Between the left and right legs of a drone's landing gear runs a straight horizontal member that ties them together and carries a radar. At each end it enters a plastic tee with a 20.2 mm bore; the bores' floors are 422.3 mm apart and their mouths 363.3 mm. A vertical 3.9 mm screw crosses each tee 194.7 mm from the middle. The radar, 0.6 kg with its centre 65 mm below, hangs on two eyes of 20.2 mm bore, crossed by horizontal M4 screws 66 mm left and 71 mm right of the middle. If one skid lands first at 3 g, the legs pull the member with up to 400 N; the radar adds 18 N. It gets wet with spray chemicals. Annual quantity: 10,000.

Everything it meets is a round 20.2 mm bore, so a plain 20 mm tube is the natural form, and the radar's eyes slide on from an end. I saw it from 6061-T6 tube, drill it in a jig and anodise it.

At 420 mm long it leaves about 1.2 mm at each tee's floor and sits some 28 mm deep in each.

The wall is 1.5 mm. Through a pair of holes 75 mm² remains, so 400 N gives only 5 MPa. The tighter spot is the tee screw's bearing: 400 / (3.9 × 2 × 1.5) = 34 MPa, still low. The radar bends the tube by about 1 N·m, or 3 MPa.

All four cross holes are 4.2 mm and go through both walls. The outer pair is vertical and the radar's pair horizontal, so the jig needs one quarter turn.

CAD program (build123d, mm):

```python
"""Cross bar. Origin at its middle; z runs along it to the right, y points up."""

import math
from build123d import *

CUT = Mode.SUBTRACT
RAIL_LOW = 445
GEAR_D = 20
GEAR_WALL = 1.5
SKID_X, SKID_Z, SKID_HALF = 255, 16, 296
LEG_Y, LEG_LEAN, BRACE_Z = 90, 11.5, 170
TEE_BRANCH = (13, 42)
TEE_SCREW = 29
LEG_TOP_GAP = 9
LEG_SCREW = 34
RADAR_RINGS = (-66, 71)


def sin(degrees):
    return math.sin(math.radians(degrees))


def cos(degrees):
    return math.cos(math.radians(degrees))


def tan(degrees):
    return math.tan(math.radians(degrees))


def turned(profile, on=Plane.XY):
    """A solid of revolution about z from its profile [(r, z), ...]."""
    with BuildPart() as part:
        with BuildSketch(Plane.XZ):
            Polygon(*profile, align=None)
        revolve(axis=Axis.Z)
    return on * part.part.solid()


def plain(at, along, d, depth):
    return {"at": tuple(at), "along": tuple(along), "d": d, "depth": depth}


def drill(holes):
    """Drills, reams and taps a list of holes; each ends in the drill's point."""
    tools = []
    for hole in holes:
        r, deep = hole.get("ream", hole["d"]) / 2, hole["depth"]
        mouth = [(hole["tap"] / 2, -1), (hole["tap"] / 2, hole["tap_depth"]), (r, hole["tap_depth"])] if "tap" in hole else [(r, -1)]
        tools.append(turned([(0, -1), *mouth, (r, deep), (0, deep + r / tan(59))], Plane(hole["at"], z_dir=hole["along"])))
    add(tools, mode=CUT)


LEG_SPAN = (RAIL_LOW - SKID_Z) / cos(LEG_LEAN)  # along the leg, from the skid's axis to the rail
BRACE_UP = (BRACE_Z - SKID_Z) / cos(LEG_LEAN)
BRACE_X = SKID_X - BRACE_UP * sin(LEG_LEAN)
GEAR_TUBES = {  # from, to along z, and cross holes (z, direction in degrees from x)
    "leg": (TEE_BRANCH[0], round(LEG_SPAN - LEG_TOP_GAP - 0.5), [(TEE_SCREW, 0), (BRACE_UP, 0), (LEG_SPAN - LEG_SCREW, 0)]),
    "skid": (-SKID_HALF, SKID_HALF, [(-LEG_Y, 0), (LEG_Y, 0)]),
    "brace": (TEE_BRANCH[0] - LEG_Y, LEG_Y - TEE_BRANCH[0], [(TEE_SCREW - LEG_Y, 0), (LEG_Y - TEE_SCREW, 0), (0, 90 - LEG_LEAN)]),
    "cross bar": (-int(BRACE_X - TEE_BRANCH[0]), int(BRACE_X - TEE_BRANCH[0]), [(TEE_SCREW - BRACE_X, 90), (BRACE_X - TEE_SCREW, 90), *[(z, 0) for z in RADAR_RINGS]]),
}


def gear_holes(kind):
    return [plain((GEAR_D / 2 * cos(a), GEAR_D / 2 * sin(a), z), (-cos(a), -sin(a), 0), 4.2, GEAR_D + 1) for z, a in GEAR_TUBES[kind][2]]


kind = "cross bar"

start, end, _ = GEAR_TUBES[kind]
with BuildPart() as tube:
    with BuildSketch(Plane.XY.offset(start)):
        Circle(GEAR_D / 2)
        Circle(GEAR_D / 2 - GEAR_WALL, mode=CUT)
    extrude(amount=end - start)
    drill(gear_holes(kind))

result = tube.part
```
